- Body of a wafer box's door, 365 x 307, R20; 120 N pushes it outward. Origin: middle of its face; depths inward.
- Box ledge: depth 28. Seal: rib 2.2 x 3.5, 2.9 across its barbs, 14 inside the edge, depth 24.
- Port pins: 9 across, 11 long, (±70, ±105); suction cups round (70, 105) and (-70, -105).
- Cams at x ±129: disc and the cover's ring round it 87 across, to depth 8.5; hub 25.5 across, to depth 20.75; 90 degrees between stops.
- Four bars, 39 x 8, mid-depth 12.75, slide 8 mm through top and bottom edges at x ±129. Side pins, 4 across, at y ±76, ±125 when locked.
- Two flush covers, 2.5 thick; hooks 10 wide catch at depth 12.4: (±88, ±150.3); x ±179.3, ±107.4 at y ±52, ±100; x ±49.4, y ±52.
- Wafer spring frame: seat depth 10.5, blades 6.8 high at x ±44, tapering from 2.25 to 2.01 thick, clips at (±30, ±128.5), depth 28.
- Wafer edges: depth 19, pitch 10; catch them in shocks.
- 100,000 a year; washed.

This is a stiff, light panel with many seats in fixed places, so it is one injection moulding in PC. Walls are 3 mm and most ribs 1.9 mm, fed from a central sprue.

The face stands forward in the middle and is hollow behind, which leaves room for the spring frame. Its blades stand in tapered slots there. A notched rib between the spring rows catches the wafers.

The two side bays are open to the front for the latches. Ribs guide the bars, and a ring and a stop rib serve each cam. The bays' floor is unbroken, so latch dust cannot reach the wafers.

Windows in the edge let the bars out, hold hooks and drain wash water. The inner catches lie in line with them, so four slides form them all. Registration has round holes above and slots below, which forgive pin spacing. A skirt ends 0.1 mm short of the ledge and protects the seal.

CAD program (build123d, mm):

```python
"""Door casing. Origin in the middle of the door's face, z outward."""

from math import atan2, degrees
from build123d import *

DRAFT, RIB_DRAFT = 1, 0.6
PLAY = 0.25  # running fits
SNAP_GAP = 0.1
THIN, BLEND = 2, 1  # light walls; inside corners
CUT = Mode.SUBTRACT
FACE_Y, DOOR_W, DOOR_H, DOOR_R = 166, 365, 307, 20  # FOUP door, SEMI E62
KEY_X = 129
REG_X, REG_Y, REG_D, REG_SLOT, REG_DEPTH = 70, 105, 9.4, 11, 12  # registration holes, SEMI E62
WAFER_R = 150
SLOTS = 25
PITCH = 10
SET_BACK = 3
SEAT = 0.2
WALL = 4
GAP = 1
LEDGE = 28
DOOR_WALL = 3
RIB = 1.9
COVER_T = 2.5
BED, STEP, FLOOR = 16.8, 18, 21  # depths of the bars' bed and the two floors
BACK, STOP_GAP = FLOOR + DOOR_WALL, 0.1  # a skirt stops the door before the gasket is crushed
PANEL_X, PAD_R, STEP_X, STEP_R, BOSS_D = 48, 26, 89, 27.5, 15
OBLONG_L, OBLONG_W, OBLONG_R, OBLONG_DEPTH, OBLONG_PITCH = 66, 30, 8, 4, 60
TIE_PITCH, STRINGER_X = 17, 23  # ribs behind the centre
CROSS_Y, BED_Y, STUB_Y, STUB_L = (19, 61), (67, 115), (45, 85, 125), 11  # ribs in the bays
GUSSET_L = 5
GUSSET_PITCH = 18
MIDDLE_RIB, MIDDLE_VEE = 2.5, 1.5  # the notched rib between the front retainer's fingers
LEAD_IN = 0.8  # at registration holes
SEAL_INSET, GROOVE_W, GROOVE_DEPTH, HUMP_W = 14, 2.4, 4.5, 8
HOOK_X = 88
HOOK_Y = (52, 100)
HOOK_W = 10
HOOK_DEPTH = 12.5
HOOK_LEDGE = 1.4
HUB_D = 25.5
CAM_BACK = 8.5
STROKE = 8
NOSE_R = 41.5
BAR_W = 39
HEAD_Y = 125
BAR_T = 8
GUIDE_X = BAR_W / 2 + PLAY + RIB / 2  # from a bar's middle to its guide ribs
BAR_DEPTH = CAM_BACK + PLAY + BAR_T / 2
TRUNNION_Y = (76, HEAD_Y)
TRUNNION_D = 4
FRAME_DEPTH = 10.5
BLADE_SLOT = 2
SLOT_RIB = 2.2
OVERTRAVEL = 1
CLIP_X = 30
CLIP_W = 10
CLIP_TOP = 30.5
PADS = [(REG_X, REG_Y), (-REG_X, -REG_Y)]
BOSSES = [(-REG_X, REG_Y), (REG_X, -REG_Y)]
LATCHES = [Location((x, 0), turn) for x in (-KEY_X, KEY_X) for turn in (0, 180)]
STAPLE_Y = REG_Y + PAD_R - DOOR_WALL + 0.5


def at(depth):
    """The plane at a depth behind the door's face, for the pieces of the door."""
    return Plane.XY.offset(-depth)


def drafted(sketch, amount, angle=DRAFT, mode=Mode.ADD, blend=0):
    """Extrudes a sketch with draft: at a positive angle it narrows as it leaves its plane. blend rounds its far edges."""
    plane = sketch.workplanes[0]
    neutral = Plane(plane.origin, z_dir=plane.z_dir * amount)
    solids = extrude(amount=amount, mode=Mode.PRIVATE).solids()
    solids = [s.draft(s.faces() - s.faces().filter_by(plane), neutral, angle) for s in solids]
    if blend:
        solids = [s.fillet(blend, s.faces().sort_by(Axis(neutral.location))[-1].edges()) for s in solids]
    add(solids, mode=mode)


def patch(x0, x1, y0, y1, mode=Mode.ADD):
    """A rectangle given by its sides."""
    Polygon((x0, y0), (x1, y0), (x1, y1), (x0, y1), mode=mode)


def outline(inset, mode=Mode.ADD):
    """The door's outline, moved inward."""
    RectangleRounded(DOOR_W - 2 * inset, DOOR_H - 2 * inset, DOOR_R - inset, mode=mode)


def panel(grow, mode=Mode.ADD):
    """The door's raised centre with its two suction pads."""
    Rectangle(2 * (PANEL_X + grow), 2 * (REG_Y + PAD_R + grow), mode=mode)
    for x, y in PADS:
        SlotCenterPoint((x / 2, y), (x, y), 2 * (PAD_R + grow), mode=mode)


def edge_windows():
    """The openings in the door's edge and ribs for the bars, the covers' hooks and the front retainer's clips. They also drain the door."""
    hook = -HOOK_W / 2 - PLAY, HOOK_W / 2 + PLAY, -BED, SNAP_GAP - HOOK_DEPTH
    bar = -BAR_W / 2 - PLAY, BAR_W / 2 + PLAY, -BED, -CAM_BACK
    with BuildPart() as p:
        with BuildSketch(Plane.XZ.offset(WALL - DOOR_H / 2)) as s:
            for x, window in ((KEY_X, bar), (HOOK_X, hook)):
                with Locations((x, 0)):
                    patch(*window)
        drafted(s, -2 * WALL, -DRAFT)
        # Inner catches lie in line with a window in the edge, for a slide in place of a lifter
        for x, y in zip((REG_X, KEY_X - GUIDE_X), HOOK_Y):
            with BuildSketch(Plane.YZ.offset(x - RIB)), Locations((y, 0)):
                patch(*hook)
            extrude(amount=DOOR_W / 2 + WALL + RIB - x)
        with BuildSketch(Plane.XZ.offset(-STAPLE_Y)), Locations((CLIP_X, 0)):
            patch(-CLIP_W / 2 - PLAY, CLIP_W / 2 + PLAY, -LEDGE, -BACK - 1)
        extrude(amount=STAPLE_Y - DOOR_H / 2 - WALL)
        mirror(about=Plane.XZ)
        mirror(about=Plane.YZ)
    return p.part


inner_x, inner_y, hollow = DOOR_W / 2 - 2, DOOR_H / 2 - 2, PANEL_X - DOOR_WALL
with BuildPart() as p:
    # Tray, with the hump over the gasket groove, the bars' beds and the stepped floor
    with BuildSketch() as s:
        outline(0)
    drafted(s, STOP_GAP - LEDGE)
    with BuildSketch() as s:
        outline(DOOR_WALL)
    drafted(s, -FLOOR, mode=CUT, blend=BLEND)
    with BuildSketch(at(FLOOR)) as s:
        outline(SEAL_INSET - HUMP_W / 2)
        outline(SEAL_INSET + HUMP_W / 2, CUT)
        for y in BED_Y:
            patch(STEP_X - 1, DOOR_W / 2 - SEAL_INSET, y - RIB / 2, y + RIB / 2)
        mirror(about=Plane.XZ)
        mirror(about=Plane.YZ)
    drafted(s, FLOOR - BED)
    with BuildSketch(at(FLOOR)) as step:
        Rectangle(2 * STEP_X, 2 * REG_Y)
        with GridLocations(0, 2 * REG_Y, 1, 2):
            SlotCenterToCenter(2 * REG_X, 2 * STEP_R)
    drafted(step, FLOOR - STEP)
    # Ribs that guide the bars and carry the covers; a ring and a stop rib for each cam
    with BuildSketch(at(FLOOR)) as s:
        for x, start in ((KEY_X - GUIDE_X, NOSE_R), (KEY_X + GUIDE_X, NOSE_R), (REG_X, 0), (PANEL_X - 2, REG_Y), (0, REG_Y)):
            patch(x - RIB / 2, x + RIB / 2, start, inner_y)
        for y, end in zip(CROSS_Y, (STEP_X - 1, KEY_X - GUIDE_X)):
            patch(0, end, y - RIB / 2, y + RIB / 2)
        patch(0, REG_X, REG_Y - PAD_R + 1, REG_Y - PAD_R + 1 + RIB)
        for y in STUB_Y:
            patch(DOOR_W / 2 - STUB_L, inner_x, y - RIB / 2, y + RIB / 2)
        with Locations(*[(KEY_X - GUIDE_X, y) for y in HOOK_Y]), GridLocations(0, GUSSET_PITCH, 1, 2):
            patch(-GUSSET_L, 0, -RIB / 2, RIB / 2)
        mirror(about=Plane.XZ)
        mirror(about=Plane.YZ)
    drafted(s, FLOOR - COVER_T, RIB_DRAFT)
    with BuildSketch(at(BAR_DEPTH + TRUNNION_D / 2 + PLAY)) as s:
        with Locations(*[place * Pos(0, y - STROKE / 2) for place in LATCHES for y in TRUNNION_Y]):
            patch(-GUIDE_X - RIB, GUIDE_X + RIB, -STROKE / 2 - TRUNNION_D / 2 - WALL, (STROKE + TRUNNION_D) / 2 + GAP)
    drafted(s, BED, -DRAFT, CUT)
    with BuildSketch(at(FLOOR)) as s:
        with GridLocations(2 * KEY_X, 0, 2, 1):
            Circle(HUB_D / 2 + THIN)
            Circle(HUB_D / 2 + 0.05, mode=CUT)
    drafted(s, FLOOR - CAM_BACK - 2, RIB_DRAFT)
    with BuildSketch(at(FLOOR)) as s:
        with GridLocations(2 * KEY_X, 0, 2, 1):
            Rectangle(HUB_D + THIN, DOOR_WALL)
    drafted(s, FLOOR - STEP, RIB_DRAFT)
    # Raised centre, suction pads and bosses, hollowed from behind
    with BuildSketch() as s:
        panel(0)
        with Locations(*BOSSES):
            Circle(BOSS_D / 2)
    drafted(s, -FLOOR, -DRAFT)
    with BuildSketch(at(LEDGE)) as s:
        outline(DOOR_WALL)
    drafted(s, LEDGE - BACK, mode=CUT)
    with BuildSketch(at(BACK)) as s:
        offset(step.sketch_local, -DOOR_WALL)
    drafted(s, FLOOR - STEP, mode=CUT, blend=BLEND)
    with BuildSketch(at(DOOR_WALL)) as s:
        panel(-DOOR_WALL)
    drafted(s, -FLOOR, -DRAFT, CUT)
    with BuildSketch() as s:
        with Locations(*PADS):
            Circle(BOSS_D / 2)
    drafted(s, -REG_DEPTH - DOOR_WALL)
    # Ledges beside the centre for the covers' inner hooks
    with BuildSketch(at(HOOK_DEPTH - SNAP_GAP)) as s:
        with GridLocations(2 * PANEL_X, 2 * HOOK_Y[0], 2, 2):
            Rectangle(2 * HOOK_LEDGE, HOOK_W)
    drafted(s, THIN)
    # Behind the centre: ribs, and a slot for each rail of the front retainer
    with BuildSketch(at(DOOR_WALL)) as s:
        with GridLocations(STRINGER_X, 0, 3, 1):
            Rectangle(RIB, 2 * (REG_Y + PAD_R - 1))
        with GridLocations(0, OBLONG_PITCH, 1, 4), GridLocations(0, TIE_PITCH, 1, 2):
            Rectangle(2 * (hollow - BLADE_SLOT - 1), RIB)
    drafted(s, -DOOR_WALL)
    with BuildSketch(at(DOOR_WALL)) as s:
        for x in (hollow - BLADE_SLOT - SLOT_RIB, hollow):
            patch(x, x + SLOT_RIB, 1 - REG_Y - PAD_R, REG_Y + PAD_R - 1)
        mirror(about=Plane.YZ)
    drafted(s, DOOR_WALL - FRAME_DEPTH)
    # The notched middle rib catches the wafers in a shock
    crest = FACE_Y - WAFER_R + SET_BACK - SEAT - OVERTRAVEL + MIDDLE_VEE
    with BuildSketch(at(DOOR_WALL)) as s:
        Rectangle(MIDDLE_RIB, SLOTS * PITCH - 1)
    drafted(s, DOOR_WALL - crest)
    with BuildSketch(Plane.YZ), Locations((0, -crest)), GridLocations(PITCH, 0, SLOTS, 1):
        Polygon((-MIDDLE_VEE, 0), (MIDDLE_VEE, 0), (0, MIDDLE_VEE))
    extrude(amount=MIDDLE_RIB, both=True, mode=CUT)
    # Staples for the front retainer's clips
    with BuildSketch(at(FLOOR)) as s:
        with GridLocations(2 * CLIP_X, 2 * STAPLE_Y + SLOT_RIB, 2, 2):
            Rectangle(CLIP_W + 2 * DOOR_WALL, SLOT_RIB)
    drafted(s, FLOOR - CLIP_TOP, RIB_DRAFT)
    # Four oblong recesses
    for wall, mode in ((DOOR_WALL, Mode.ADD), (0, CUT)):
        with BuildSketch() as s:
            with GridLocations(0, OBLONG_PITCH, 1, 4):
                RectangleRounded(OBLONG_L + 2 * wall, OBLONG_W + 2 * wall, OBLONG_R + wall)
        drafted(s, -OBLONG_DEPTH - wall, 25, mode, BLEND + wall)
    # Registration: holes above, slots below
    for places, depth in ((PADS, REG_DEPTH), (BOSSES, STEP)):
        for grow, deep, angle, blend in ((0, depth, RIB_DRAFT, BLEND), (2 * LEAD_IN, 2 * LEAD_IN, 35, 0)):
            with BuildSketch() as s:
                with Locations(places[0]):
                    Circle((REG_D + grow) / 2)
                with Locations(places[1]):
                    SlotOverall(REG_SLOT + grow, REG_D + grow, rotation=degrees(atan2(places[1][1], places[1][0])))
            drafted(s, -deep, angle, CUT, blend)
    # Gasket groove and edge windows
    with BuildSketch(at(BACK)) as s:
        outline(SEAL_INSET - GROOVE_W / 2)
        outline(SEAL_INSET + GROOVE_W / 2, CUT)
    drafted(s, GROOVE_DEPTH, mode=CUT, blend=BLEND / 2)
    add(edge_windows(), mode=CUT)

result = p.part
```
